In each post of a large printer a gear rack carries one corner of the bed, and this part holds the rack's screws inside the post's upright slot. The slot has a 6.2 mm mouth between lips 3 mm thick; behind them it is 16.3 mm wide and 6.7 mm deep, narrowing toward its floor. From the rack's middle, M5 screws come at 125, 375 and 625 mm up and down, and one more, for a sensor's target, at 677.6 mm down. The pinion loads the rack with up to 1.5 kN along the slot and 0.55 kN across it. The slot is open at its end during assembly. A year's machines take 160.

Loose nuts would have to be fished into line seven times. One tapped bar holds every thread at its pitch, so I saw it from bright S235 flat, 10 x 5 mm, tap it M5 and zinc it.

At 10 mm it is wider than the mouth and bears on 1.9 mm of each lip, yet slides easily in the slot. Its 5 mm thickness gives six turns of thread and leaves room behind.

The six rack screws share the 1.5 kN along the slot, but the 0.55 kN across it may fall on one of them, which then holds 0.60 kN. Friction carries that at 0.15 with 4.0 kN of clamping force, which M5 gives.

The bar ends 8 mm beyond its outermost holes, so it is about 1319 mm long.

The model, in OpenSCAD:

```openscad
// Rack nut strip. x runs upward from the rack's middle; z = 0 is the face against the slot's lips.

$fn = 96;
eps = 0.01;

RAIL_SLOT = 55;
RACK_SLOT = 89;
SLOT_NUT_W = 10;
SLOT_NUT_T = 5;
STRIP_END = 8;
BLOCK_L = 77.5;
HOME_EARLY = 5;
LIFT_RAIL_L = 1280;
BED_Z = 620;
MODULE = 1.5;
RACK_PITCH = PI * MODULE;
RACK_HOLES = [-625, -375, -125, 125, 375, 625];
RACK_RISE = 64 * RACK_PITCH;  // the rack's middle above the pinion
LIFT_HOME = [RACK_SLOT - RAIL_SLOT, 56];
DOG_TOE = 22;
DOG_AT = -LIFT_HOME[1] + HOME_EARLY - DOG_TOE;  // its screw, from the pinion at the bottom of the travel
NOZZLE = [0, -100, 1520];
LEAST_LAYER = 0.5;
Z_UP = NOZZLE.z - LEAST_LAYER - BED_Z;
Z_RANGE = [Z_UP - (LIFT_RAIL_L - BLOCK_L), Z_UP];

function strip_span(holes) = [min(holes) - STRIP_END, max(holes) + STRIP_END];

// A flat bar for slot I6, tapped M5.
module nut_strip(holes) {
    span = strip_span(holes);
    difference() {
        translate([span[0], -SLOT_NUT_W / 2, -SLOT_NUT_T])
            cube([span[1] - span[0], SLOT_NUT_W, SLOT_NUT_T]);
        for (x = holes)
            translate([x, 0, -SLOT_NUT_T - eps])
                cylinder(d = 5, h = SLOT_NUT_T + 2 * eps);
    }
}

RACK_STRIP_HOLES = concat([Z_RANGE[0] + DOG_AT - RACK_RISE], RACK_HOLES);

nut_strip(RACK_STRIP_HOLES);
```
